In a robot's spring balancer, a steel piston plate presses on four nests of three coil springs, wound in alternate hands. Each nest needs a piece on the piston that centres its springs and slides along a fixed, hard-chromed rod of 15.6 mm. The springs must not touch each other or the rod.

Datum: the piston's spring face. The piston is 25 mm thick, with a reamed 25 mm hole on the rod's axis. Outside and inside diameters of the springs are 120/96, 93/75 and 71/57 mm. The largest stands on the piston itself, the next 5 mm above it and the smallest 10 mm above it. The two smaller ones press with up to 2.2 and 1.4 kN.

A fixed seat holds the springs' other ends, and its nose reaches 100 mm toward the piston. At full stroke, piston and seat faces come within 240 mm. It runs lightly greased, up to 40 °C, for years of two-shift work. 800 a year.

Acetal slides well on chromed steel and doesn't wear the springs, so one piece can be both bearing and centring. At 800 a year it is turned from bar.

Three steps do the centring. Diameters of 95, 74 and 55 mm leave 0.5, 0.5 and 1 mm all round inside the springs. The first two steps are 5 mm high, and their shoulders carry the two smaller springs. The load is light: the smallest spring's 1.4 kN on about 1,400 mm² is 1 MPa, and the middle one's shoulder bears less.

On the first two steps, 1 mm all round would be too much to keep the springs apart. The largest and the middle one have 1.5 mm between them, so they would touch if each shifted by 1 mm. With 0.5 mm on these steps, at least 0.5 mm stays between all three springs. The seat's designer is asked for the same steps of 95 and 74 mm, so that this holds at both ends.

Midway no step holds the middle and the largest spring, so they must be too short to bow. With a free length of 590 mm and a mean diameter of 84 mm, the middle one would bow once it is pressed by about 160 mm, and full stroke would press it by 360 mm. There it would touch its neighbours, and their opposite hand would only keep the coils from catching. A largest spring of 586 mm would bow at about 350 mm and be pressed by 346 mm, so it would have no margin. Held square at both ends, a steel spring of at most 5.2 mean diameters doesn't bow at any stroke. The springs' designer is therefore asked for free lengths of 435 mm for the middle spring and 560 mm for the largest. With the same wire and coils as the longer ones they last as long, but press with 0.95 and 0.3 kN less. The four nests then lack 5 kN. At a lever of at most 0.126 m that adds 630 N m to the 6,600 N m that the robot's shoulder drive must hold, which makes 7,230 of its rated 7,400 N m.

The nose should support the smallest spring over as much of its length as it can. At full stroke 240 - 100 = 140 mm is free, so it ends at 125 mm and leaves 15 mm. A 4 mm chamfer leads the coils on.

A spigot of 25.09 mm is pressed into the piston and stops 1 mm short of its back. The bore is 16 mm. The 0.4 mm of play over the rod allows for the bore closing when pressed in and when warm, and for four guides that slide at once.

CAD program (FreeCAD, mm):

```python
"""Spring guide."""

import FreeCAD as App
import Part
from FreeCAD import Vector

PISTON_THICK = 25
GUIDE_ROD = 16
GUIDE_SPIGOT = 25
GUIDE_LENGTH = 125
GUIDE_STEP = 5
STEP_PLAY = (0.5, 0.5, 1)  # off the radius of each step, inside its spring; 1 mm on the first two would let the springs touch
# Each spring: outside, wire, coils, free
# The first two are at most 5.2 mean diameters long, so that they don't bow
OUTER_SPRING, INNER_SPRING, CORE_SPRING = (120, 12, 14.5, 560), (93, 9, 18, 435), (71, 7, 24, 588)


def half_section(points):
    """A closed section in XZ from (radius, z); a third number is a chamfer."""
    corners = [Vector(p[0], 0, p[1]) for p in points]
    chain = []
    for k, (p, here) in enumerate(zip(points, corners)):
        if len(p) > 2:
            for other in (corners[k - 1], corners[(k + 1) % len(corners)]):
                chain.append(here + (other - here).normalize() * p[2])
        else:
            chain.append(here)
    return Part.Face(Part.makePolygon(chain + chain[:1]))


def spring_nose(length, under):
    """Each of its three steps centres one spring, and the first two carry the next; it slides on a guide rod."""
    flange, step, nose = [s[0] / 2 - s[1] - play for s, play in zip((OUTER_SPRING, INNER_SPRING, CORE_SPRING), STEP_PLAY)]
    outer = [
        *under,
        (flange, 0, 0.5),
        (flange, GUIDE_STEP, 1),
        (step, GUIDE_STEP),
        (step, 2 * GUIDE_STEP, 1),
        (nose, 2 * GUIDE_STEP),
        (nose, length, 4),
    ]
    bore = [(GUIDE_ROD / 2, outer[0][1], 1), (GUIDE_ROD / 2, length, 1)]
    return half_section(outer + bore[::-1]).revolve(Vector(0, 0, 0), Vector(0, 0, 1), 360)


result = spring_nose(GUIDE_LENGTH, [(GUIDE_SPIGOT / 2 + 0.045, 1 - PISTON_THICK, 0.8), (GUIDE_SPIGOT / 2 + 0.045, 0)])
Part.show(result)
```
